- Closes a clear PETG tub of sterile tips and peels off by hand, once.
- Seal face, from the tub's centre: flat, 131 mm long, 134 mm across the middle, tapering to about 99 mm at the ends, with rounded corners. The band is at least 6 mm wide. The tub's edge runs 1.2 mm further out, one step lower.
- Tip mouths stand 1.1 mm below the seal face; the lid must keep them in if the tub is turned over (54 g).
- Gloved fingers need at least 10 mm of loose material at a corner.
- Peeling takes 20 N at most, and an opened pack must show it.
- Closed pack no larger than 160 x 155 mm.
- Irradiated after closing; kept at 4 to 40 °C.
- Quantity: 500,000 a year.

A plain rectangle of 144 x 137 mm does the gripping without a separate pull tab. The seal face tapers toward its ends, so the rectangle leaves about 20 mm loose at all four corners and the user can start at any of them. At the middle of the long sides the lid just covers the tub's edge.

The material is medical paper, 0.15 mm thick, with heat-seal lacquer. The lacquer splits when peeled and cannot be resealed, which marks an opened pack. At about 0.15 N per mm of seal, the 99 mm end seal peaks near 15 N; this needs testing.

The blank is die cut from a coated web. Straight edges and 1 mm corners keep the steel-rule die simple.

The model, in CadQuery:

```python
"""Lid."""

import cadquery as cq

LID_L, LID_R = 144, 1
LID_W = 137
LID_T = 0.15

result = (
    cq.Workplane("XY")
    .rect(LID_L, LID_W)
    .extrude(LID_T)
    .edges("|Z")
    .fillet(LID_R)
)
```
